- Job: closes the underside of a small rover's chassis and carries its battery. Datum: middle of the chassis, x across, y forward.
- Lies inside four walls that leave 316 x 416 mm.
- Lies against the underside of angles tapped M3 at (±98, ±198), and at x ±148 with y ±49 and ±109.
- Battery: 151 (x) x 65 x 94 mm, 2.1 kg, middle at (0, 30). Its strap has M4 nuts at (0, -18) and (0, 78), screwed from below.
- Access: plugs and fuses hang some 120 mm above the area x ±75, y -140 to -40. A hand must reach them from below. A flat cover, held by M3 screws from outside, closes the opening, and follows this part's pattern.
- Surroundings: fine dry sand, stones underneath.
- One a year.

The floor needs a flat face, many holes and one large opening, so I laser-cut it from 2 mm 5052 aluminium and anodise it clear. At 315.6 x 415.6 mm it drops between the walls with 0.2 mm to spare on each side.

Twelve 3.4 mm holes meet the angles, and two of 4.5 mm take the strap's screws. The battery's 21 N thus sits between screwed edges.

The hand opening is 160 x 120 mm, centred at (0, -100), right under the plugs. It ends at y -40, which leaves 37.5 mm of sheet before the battery. Its corners have a 10 mm radius, which is kinder to a wrist and to wires.

The cover comes off again and again, and 2 mm of sheet holds only four turns of M3 thread. Six 4.2 mm holes, 7 mm outside the opening's edge, therefore take self-clinching M3 nuts. They stay in place when the cover is off, so nobody has to hold a nut inside.

The model, in FreeCAD:

```python
"""Floor."""

import FreeCAD as App
import Part
from FreeCAD import Vector

BOTH = (1, -1)
SHEET = 2  # thickness of the floor, and of the walls round it
CLEAR = {2: 2.2, 3: 3.4, 4: 4.5, 5: 5.5}  # clearance holes
CLINCH_HOLE = {2.5: 4.2, 3: 4.2, 4: 5.4}  # for self-clinching nuts and standoffs
CHASSIS_X, CHASSIS_Y = 160, 210  # half width, half length
IN_X = CHASSIS_X - SHEET
IN_Y = CHASSIS_Y - SHEET
ANGLE_HOLE = 10
CROSS_ANGLE_PLATE_HOLES = (-98, 98)
FLOOR_ANGLE_HOLES = (-30, 30)
HATCH_AT, HATCH_SIZE, HATCH_LAP = (0, -100), (160, 120), 14  # the floor's opening for a hand, and its cover's lap
AXLE_PITCH = 158
BATTERY_Y = 30
STRAP_SCREW = 48


def shifted(points, by):
    return [(x + by[0], y + by[1]) for x, y in points]


FLOOR_ANGLES = (-AXLE_PITCH / 2, AXLE_PITCH / 2)
CROSS_HOLES = [(x, y * (IN_Y - ANGLE_HOLE)) for x in CROSS_ANGLE_PLATE_HOLES for y in BOTH]
FLOOR_HOLES = CROSS_HOLES + [(x * (IN_X - ANGLE_HOLE), y + dy) for x in BOTH for y in FLOOR_ANGLES for dy in FLOOR_ANGLE_HOLES]
STRAP_HOLES = [(0, y * STRAP_SCREW) for y in BOTH]
HATCH_HOLES = [(x * (HATCH_SIZE[0] + HATCH_LAP) / 2, y * (HATCH_SIZE[1] + HATCH_LAP) / 2) for x in (-1, 0, 1) for y in BOTH]


def holes(points, diameter):
    """Cylinders that cut round holes through the sheet."""
    return [Part.makeCylinder(diameter / 2, SHEET + 2, Vector(x, y, -1)) for x, y in points]


def rounded_plate(width, length, radius, height, at=(0, 0), z=0):
    """A plate with rounded corners, centred on a point."""
    plate = Part.makeBox(width, length, height, Vector(at[0] - width / 2, at[1] - length / 2, z))
    corners = [e for e in plate.Edges if e.BoundBox.ZLength > height / 2]
    return plate.makeFillet(radius, corners)


floor = rounded_plate(2 * IN_X - 0.4, 2 * IN_Y - 0.4, 1, SHEET)
cuts = holes(FLOOR_HOLES, CLEAR[3])
cuts += holes(shifted(STRAP_HOLES, (0, BATTERY_Y)), CLEAR[4])
cuts.append(rounded_plate(*HATCH_SIZE, 10, SHEET + 2, HATCH_AT, -1))
cuts += holes(shifted(HATCH_HOLES, HATCH_AT), CLINCH_HOLE[3])
floor = floor.cut(cuts)

result = floor
Part.show(result)
```
